Each of two small motors in a toy helicopter drives its rotor through one 8:1 gear stage, and this is the small gear on the motor's 1.0 mm shaft; 200,000 are needed a year. It meshes at 12.7 mm centres with a moulded wheel of module 0.4, 20° pressure angle, 56 teeth, profile shift -0.4, 23.2 mm tip and 21.1 mm root diameter, 1.5 mm wide, which is slid into mesh along the axis from the shaft's free end. Speed reaches 26,400 rpm with a drop of oil at most, and the motor stalls at 1.8 mN m.

An 8:1 ratio against 56 teeth means seven. So few teeth would be undercut without a profile shift of about 0.59, so I use +0.65, which also suits the 12.7 mm centres. The tip is 3.96 mm, leaving 0.17 mm to the wheel's root. Below the base circle the teeth are necked where the wheel's long tips swing past.

At stall the tooth force is 1.8 / 1.4 = 1.3 N. Taken at the tip, 1.04 mm above a root 0.7 mm thick, over 1.5 mm of face, it bends the tooth to about 11 MPa, which is easy for acetal. Acetal also runs quietly with little oil, and moulding suits teeth this small.

The body is 3 mm long, twice the wheel's width, for grip on the shaft and slack in height. The 0.96 mm bore presses on with 0.04 mm of interference. A lead-in starts the shaft, and the free end is chamfered so the wheel slides into mesh.

CAD program (OpenSCAD, mm):

```openscad
// Pinion.

$fn = 96;
eps = 0.01;

LEAD_IN = 0.3;
MODULE = 0.4;
PRESSURE_ANGLE = 20;
PINION_TEETH = 7;
PINION_SHIFT = 0.65;
PINION_D = 3.96;
PINION_ROOT_D = 2;
PINION_W = 3;
PINION_BORE = 0.96;
// half angles of a pinion's tooth where the wheel's tips swing past it
NECK_R = 1.2;
NECK_HALF = 16.8;
ROOT_HALF = 20.5;

function polar(r, angle) = r * [cos(angle), sin(angle)];

// The centre of the circle through three points.
function arc_centre(a, b, c) =
    let (u = b - a, v = c - a, uu = u * u, vv = v * v)
    a + [v.y * uu - u.y * vv, u.x * vv - v.x * uu] / (2 * (u.x * v.y - u.y * v.x));

// Points of the arc from a through b to c, without its end.
function arc_points(a, b, c, steps) =
    let (
        m = arc_centre(a, b, c),
        from = atan2(a.y - m.y, a.x - m.x),
        to = atan2(c.y - m.y, c.x - m.x)
    )
    [for (i = [0 : steps - 1]) m + polar(norm(a - m), from + (to - from) * i / steps)];

// A bore from its mouth at the top, with a lead-in.
module seat(d, depth) {
    r = d / 2;
    rotate_extrude()
        polygon([
            [0, -eps], [r, -eps], [r, depth - LEAD_IN],
            [r + (LEAD_IN + eps) / 2, depth + eps], [0, depth + eps]
        ]);
}

// Involute teeth with a tooth on +x; under the base circle they are necked.
module gear_outline(teeth, shift, tip_d, root_d) {
    pitch = MODULE * teeth / 2;
    base = pitch * cos(PRESSURE_ANGLE);
    root = root_d / 2;
    tip = tip_d / 2;
    thick = MODULE * (PI / 2 + 2 * shift * tan(PRESSURE_ANGLE));
    function involute(r) = let (a = acos(base / r)) tan(a) * 180 / PI - a;
    function half(r) = thick / (2 * pitch) * 180 / PI + involute(pitch) - involute(r);
    foot = base + 0.01;
    steps = 16;

    neck = arc_points(polar(root, ROOT_HALF), polar(NECK_R, NECK_HALF), polar(foot, half(foot)), steps);

    // radius and half angle, from the root to the tip
    flank = concat(
        [for (p = neck) [norm(p), atan2(p.y, p.x)]],
        [for (i = [0 : steps]) let (r = foot + (tip - foot) * i / steps) [r, half(r)]]
    );
    gap = 360 / teeth - 2 * ROOT_HALF;

    polygon([
        for (k = [0 : teeth - 1])
            let (at = k * 360 / teeth)
            each concat(
                [for (f = flank) polar(f[0], at - f[1])],
                [polar(tip, at)],
                [for (i = [len(flank) - 1 : -1 : 0]) polar(flank[i][0], at + flank[i][1])],
                [for (i = [1 : 3]) polar(root, at + ROOT_HALF + gap * i / 4)]
            )
    ]);
}

// Pressed on until it is flush with the shaft's end; the gears slide into mesh over its chamfered end.
module pinion() {
    r = PINION_D / 2;
    difference() {
        linear_extrude(PINION_W)
            gear_outline(PINION_TEETH, PINION_SHIFT, PINION_D, PINION_ROOT_D);
        rotate_extrude()
            polygon([
                [r - 2 * LEAD_IN - 2 * eps, -eps],
                [r + LEAD_IN, -eps],
                [r + LEAD_IN, 1.5 * LEAD_IN]
            ]);
        seat(PINION_BORE, PINION_W);
    }
}

pinion();
```
